- Roof of the splash cover over a tool magazine's indexing drive. Chips and coolant fall on it.
- Datum: carousel axis (x right, y rearward), heights from the base's underside.
- Walls end at 120 mm: a drum of 126 mm radius, and a cabinet with outer faces at x 183 and y -82.
- A column foot, 138 across, turns at 123. A fixed collar, 128 outside, stands round its hub.
- Gear motor: 90 mm square, corners R8, centred at (102.9, 84.9), wrapped in 3 mm sponge to be squeezed by a third. The drive leaves to the rear.
- Its plate screws, heads 13 across, at (49, 122), (165, 122) and (165, 48), are reached from above.
- A separate drive cover closes the rear right corner round the motor, at this roof's height, and comes off before the drive. Its sheet begins about 2 mm behind this one; a trim with a 3 mm sponge nose, clipped to it, seals the seam.
- Terminal box: on a kerb 65 x 84 inside, centred at (133.5, -18); leads and an air tube pass down.
- M6 grease nipple at (-106, 5); M6 cable stay at (20, 84).
- 200 a year.

Only 3 mm lie between the walls' upper edges and the turning foot. A flat 2 mm sheet fits and leaves 1 mm under the foot. It is DC01, which cuts and welds well, laser-cut in one piece so that no seam lies between drum and cabinet.

The outline joins the drum's circle to the cabinet's rectangle. A 128 mm hole takes the collar. At the rear right a bay stays open for the motor, 2 mm from its left and front sides, which squeezes the 3 mm sponge by a third; its corner radius is 10 mm for the same gap. The bay runs out to the right and rear, so the drive can leave, and it uncovers both screws at x 165. On the left the edge slants by 25 degrees and passes the third screw's head by 1 mm.

The cable opening is 58 x 78 mm, so at least 3 mm of sheet remain inside the kerb. Nipple and stay have 6.2 mm holes. The upper outside edge is rounded to 1.5 mm.

The model, in build123d:

```python
"""Cover top. x and y are from the carousel's axis; z = 0 is the sheet's underside, 120 above the base's underside."""

from math import cos, radians, sin, sqrt
from build123d import *

HUB_TOP_D = 120
CENTRES = 120
DRIVE_ANGLE = 45
DRIVE_X, DRIVE_Y = CENTRES * cos(radians(DRIVE_ANGLE)), CENTRES * sin(radians(DRIVE_ANGLE))
MOTOR_W = 90
MOTOR_OFFSET = 18
MOTOR_CORNER = 8
LABYRINTH_W = 6
SHEET = 2
DRUM_R = 126
COVER_EDGE = 1.5
UPSTAND_R = (HUB_TOP_D + LABYRINTH_W - SHEET) / 2
SEAM_GAP = 2
CABINET_FRONT, CABINET_RIGHT = -82, 183
CABINET_BACK, CABINET_LEFT = 135, 30
SEAM_RIGHT = (CABINET_RIGHT - SHEET / 2, DRIVE_Y - MOTOR_W / 2 - SEAM_GAP)  # its y is this sheet's edge in front of the motor; the drive cover begins SEAM_GAP behind it
SEAM_LEFT, SEAM_SLANT = (CABINET_LEFT + SHEET / 2, sqrt(DRUM_R ** 2 - (CABINET_LEFT + SHEET / 2) ** 2)), -25  # it leaves the plate's screw free
NIPPLE, NIPPLE_HOLE = (-106, 5), 6.2
CABLE_WAY, CABLE_WAY_CORNER = (58, 78), 8
STAY = (20, 84)
SUPPORT_X = 133.5
SUPPORT_Y = -18

with BuildPart() as top:
    with BuildSketch():
        Circle(DRUM_R)
        with Locations((CABINET_LEFT, CABINET_FRONT)):
            RectangleRounded(CABINET_RIGHT - CABINET_LEFT, DRIVE_Y - CABINET_FRONT, 2 * SHEET, align=Align.MIN)
        Circle(UPSTAND_R + SHEET, mode=Mode.SUBTRACT)
        with Locations((DRIVE_X + MOTOR_OFFSET - MOTOR_W / 2 - SEAM_GAP, SEAM_RIGHT[1])):  # the drive comes out through this bay
            RectangleRounded(CABINET_RIGHT, CABINET_BACK, MOTOR_CORNER + SEAM_GAP, align=Align.MIN, mode=Mode.SUBTRACT)
        with Locations(SEAM_LEFT):
            Rectangle(MOTOR_W, MOTOR_W, SEAM_SLANT, (Align.CENTER, Align.MIN), Mode.SUBTRACT)
        with Locations((SUPPORT_X, SUPPORT_Y)):  # way for cables and air
            RectangleRounded(*CABLE_WAY, CABLE_WAY_CORNER, mode=Mode.SUBTRACT)
        with Locations(NIPPLE, STAY):
            Circle(NIPPLE_HOLE / 2, mode=Mode.SUBTRACT)
    extrude(amount=SHEET)
    fillet(top.faces().sort_by(Axis.Z)[-1].outer_wire().edges(), COVER_EDGE)

result = top.part
```
